This is the floor of a wafer robot's column, in a clean room; 200 a year. Origin: column axis, lowest allowed level.

- Host: track carriages beyond x ±110, y ±121, tops at z 5. M5 at x ±119/±151, y ±125/±162; M3 at x ±133, y ±137/±151. M6 levelling screws: (−163,54), (142,152).
- M6-threaded feet on top: (−12/13/38,121), (12/−13/−38,−121), (−131,±15), (−113/−83,±39). Dowels 4 mm: (0,121), (26,121).
- M5-threaded posts: (−30/19,±46), (−33,132), (−131,37.5), (136,0).
- Fan: 88 duct at (82,−6), blowing down; M4 at ±41.25.
- M4 fittings: (−101.5,62.5/78.5), (78/98,72.5), (164,100), (144,−147), (157,−37).
- M3 fittings: (−51,−162), (52.6,−161.9), (112.5,−133.1), (147,−100.7), (161.4,−85.4), (−105,−134.5/−161.5).
- Light paths down, past the carriage to the track's bed: (−107,−142.5/−153.5).

The lift's end stop presses 4 kN in all on the posts at y ±46.

The plate must be flat, hold many positions and bridge the host's carriages. I rout it from 6061 tooling plate, 346 × 340 × 12 mm, underside up, so most of the work is one set-up.

The end stop sets the bending. With 2 kN at each y ±46 and bolts at y ±125, the moment is 2,000 × 79 = 158 N m. Across the fan's slots 258 mm of width remains, which gives about 26 MPa on average.

Twelve millimetres also lets the M6 heads sink 6.5 mm from below and leaves 5.5 mm under them, so nothing hangs below the plate. Corner pockets 5 mm deep sit on the carriages; they start at x ±101 and y ±118, 9 and 3 mm clear, and leave 7 mm of metal.

Seven slots 10 mm wide form the fan's grille, with 3 mm bars between. Only the rear guide upright gets dowels; the front one is set to the carriage. Open host holes are countersunk 0.3 mm for the hand.

The model, in build123d:

```python
"""Base plate."""

import math
from build123d import *

def polar(radius, *angles):
    return [(radius * math.cos(math.radians(a)), radius * math.sin(math.radians(a))) for a in angles]


def grid(xs, ys):
    return [(x, y) for x in xs for y in ys]


def both(size, middle=0):
    return middle - size, middle + size


def shifted(points, dx=0, dy=0):
    return [(x + dx, y + dy) for x, y in points]


CLEARANCE = {2: 2.4, 3: 3.4, 4: 4.5, 5: 5.5, 6: 6.6}
COUNTERBORE = {2: 4.4, 3: 6.5, 4: 8, 5: 10, 6: 11}
DOWELS = {"Dowel": (4, 10), "Fork pin": (3, 10), "Pivot dowel": (3, 8), "Pusher dowel": (2.5, 8)}  # ISO 2338: diameter, length
PRESS = 0.02
SLIP = 0.01
BASE_X, BASE_Y, BASE_T, BASE_CORNER = 346, 340, 12, 0.5
RELIEF_X, RELIEF_Y, RELIEF_DEPTH = 101, 118, 5  # corners that sit on the host's track carriages
HOST_HOLES, HOST_PINS = grid((119, 151), (125, 162)), grid((133,), (137, 151))  # in each corner
SPARE_HOLES = grid((-158, -145), (144,))
HOLE_BREAK = 0.3  # countersink on the holes that lie open to the hand
NOTCH_Y, NOTCH_R, NOTCH_DEPTH = 146, 9, 5
JACK_SCREWS = [(-163, 54), (142, 152)]  # level the plate on the host
BASE_EARTH = (164, 100)  # protective earth's screw, on bare metal
LINE_CLIPS = [(-51, -153, -90), (51, -153, -80), (107, -126, -52), (141, -94, -48), (155, -79, -45)]  # x, y, way to the screw
SADDLES = [(144, -147), (157, -37)]
FIBRE_WINDOW, FIBRE_LOCK = -2, 2  # x from the middle of the light sensors' holder: the light's way down, and a lock screw in the holder
FIBRE_AT = (-105, -148)
FIBRE_PITCH = 11
FIBRE_SCREWS = grid((0,), both(13.5))
FIBRE_WINDOWS, FIBRE_LOCKS = (grid((x,), both(FIBRE_PITCH / 2)) for x in (FIBRE_WINDOW, FIBRE_LOCK))
CLIP_REACH = 9
FAN = (92, 38, 88, 40)
FAN_AT = (82, -6)
FAN_HOLES = grid(both(41.25), both(41.25))
GRILLE_SLOT, GRILLE_PITCH = 10, 13
RAIL_Y = 110
UPRIGHT_FOOT = grid((-12, 13, 38), (121,))
UPRIGHT_DOWELS = grid((0, 26), (121,))
SPINE_SCREWS = grid((-131,), both(15))
BLOCK_H = 40
SCREW_X = -98
PEDESTAL_FEET = grid(both(15), both(39))
MOTOR_POSTS = grid((-30, 19), both(46))
CAR_OUT = RAIL_Y - BLOCK_H
SQUEEZE = 0.5
LOOP_R = 60
LOOP_X = 88
LOOP = {"power": (7, -8), "encoders": (7, 1), "sensors": (4.5, 9.5)}  # hanging cables: diameter, place across their clamp; the thickest sets where their guard stands
GUARD_Y = 2 * LOOP_R + LOOP["power"][0] - SQUEEZE - CAR_OUT
GUARD_SCREWS = grid(both(10), (16,))
FLAG_T = 1
BRACKET_SCREWS = grid((11.5,), both(8))
LIFT_SENSOR_AT = (-90, CAR_OUT + FLAG_T / 2)
LOWER_R = 142
HATCH_SCREWS = (104, 164)
STUD_D = 12
WAYS = {"+X": (1, 0, 0), "-X": (-1, 0, 0), "+Y": (0, 1, 0), "-Y": (0, -1, 0), "+Z": (0, 0, 1), "-Z": (0, 0, -1)}
ON_FLOOR, HANGING = (Align.CENTER, Align.CENTER, Align.MIN), (Align.CENTER, Align.CENTER, Align.MAX)


def spots(way, points, level=0):
    """Places on the face at that level which looks that way; a point gives the two other coordinates."""
    k = "XYZ".index(way[1])
    return [Plane((*p[:k], level, *p[k:]), (0, 1, 0) if k == 0 else (1, 0, 0), WAYS[way]).location for p in points]


def drilled(places, diameter, depth):
    with Locations(*places):
        Cylinder(diameter / 2, depth, align=HANGING, mode=Mode.SUBTRACT)


def coned(places, diameter, depth):
    with Locations(*places):
        Cone(diameter / 2 - depth, diameter / 2, depth, align=HANGING, mode=Mode.SUBTRACT)


def reamer(pin, pressed=False):
    """The size of a dowel's hole."""
    return round(DOWELS[pin][0] + (-PRESS if pressed else SLIP), 2)


def doweled(places, pressed=True, pin="Dowel"):
    """A blind reamed hole for half a dowel, drilled deeper than the reamer goes."""
    d, length = DOWELS[pin]
    depth = length / 2 + (not pressed)
    drilled(places, reamer(pin, pressed), depth)
    drilled(places, d - 0.1, depth + 1.5)


def counterbored(places, m, depth, sink):
    drilled(places, CLEARANCE[m], depth)
    drilled(places, COUNTERBORE[m], sink)


def cut_out(places, outline, depth, proud=0):
    """Cuts a sketch into the piece at each place."""
    for place in places:
        extrude(place * outline.moved(Pos(0, 0, proud)), amount=depth + proud, dir=-Plane(place).z_dir, mode=Mode.SUBTRACT)


def slot(width, travel, angle=0):
    with BuildSketch() as outline:
        SlotCenterToCenter(travel, width, rotation=angle)
    return outline.sketch


def window(width, height, corner):
    with BuildSketch() as outline:
        RectangleRounded(width, height, corner)
    return outline.sketch


def opposite(points):
    return points + [(-x, -y) for x, y in points]


def corners(points):
    return [(sx * x, sy * y) for x, y in points for sx, sy in grid((1, -1), (1, -1))]


def turned_by(points, angle):
    c, s = polar(1, angle)[0]
    return [(x * c - y * s, x * s + y * c) for x, y in points]


STUDS = polar(LOWER_R - STUD_D / 2, *HATCH_SCREWS, 0)
CLIP_SCREWS = [shifted(polar(CLIP_REACH, way), x, y)[0] for x, y, way in LINE_CLIPS]
LIFT_SENSOR_SCREWS = shifted(turned_by(BRACKET_SCREWS, 180), *LIFT_SENSOR_AT)

with BuildPart() as plate:
    Box(BASE_X, BASE_Y, BASE_T, align=ON_FLOOR)
    cut_out(spots("-Z", corners([(BASE_X / 2, BASE_Y / 2)])), window(BASE_X - 2 * RELIEF_X, BASE_Y - 2 * RELIEF_Y, 8), RELIEF_DEPTH)
    drilled(spots("-Z", corners([(BASE_X / 2 + NOTCH_R - NOTCH_DEPTH, NOTCH_Y)])), 2 * NOTCH_R, BASE_T)
    fillet(plate.edges().filter_by(Axis.Z).filter_by(lambda upright: abs(upright.center().X) > BASE_X / 2 - 1 or abs(upright.center().Y) > BASE_Y / 2 - 1), BASE_CORNER)
    for places, diameter in ((corners(HOST_HOLES), CLEARANCE[5]), (corners(HOST_PINS) + SPARE_HOLES, CLEARANCE[3])):
        drilled(spots("-Z", places), diameter, BASE_T)
        coned(spots("+Z", places, BASE_T), diameter + 2 * HOLE_BREAK, HOLE_BREAK)
    drilled(spots("-Z", JACK_SCREWS), 6, BASE_T)
    drilled(spots("-Z", CLIP_SCREWS + shifted(FIBRE_SCREWS, *FIBRE_AT)), 3, BASE_T)
    drilled(spots("-Z", SADDLES), 4, BASE_T)
    drilled(spots("-Z", shifted(FIBRE_WINDOWS, *FIBRE_AT)), CLEARANCE[5], BASE_T)
    # the frame's fastening
    counterbored(spots("-Z", opposite(UPRIGHT_FOOT) + SPINE_SCREWS + shifted(PEDESTAL_FEET, SCREW_X)), 6, BASE_T, 6.5)
    counterbored(spots("-Z", MOTOR_POSTS + STUDS), 5, BASE_T, 5.5)
    drilled(spots("-Z", LIFT_SENSOR_SCREWS + shifted(GUARD_SCREWS, LOOP_X, GUARD_Y) + shifted(FAN_HOLES, *FAN_AT) + [BASE_EARTH]), 4, BASE_T)
    for y in (GRILLE_PITCH * k for k in range(-3, 4)):  # the fan's grille
        cut_out(spots("-Z", shifted([FAN_AT], 0, y)), slot(GRILLE_SLOT, round(2 * math.sqrt((FAN[2] / 2) ** 2 - y**2)) - GRILLE_SLOT), BASE_T)
    doweled(spots("+Z", UPRIGHT_DOWELS, BASE_T))  # the back rail leads; the front one is set to the carriage

result = plate.part
```
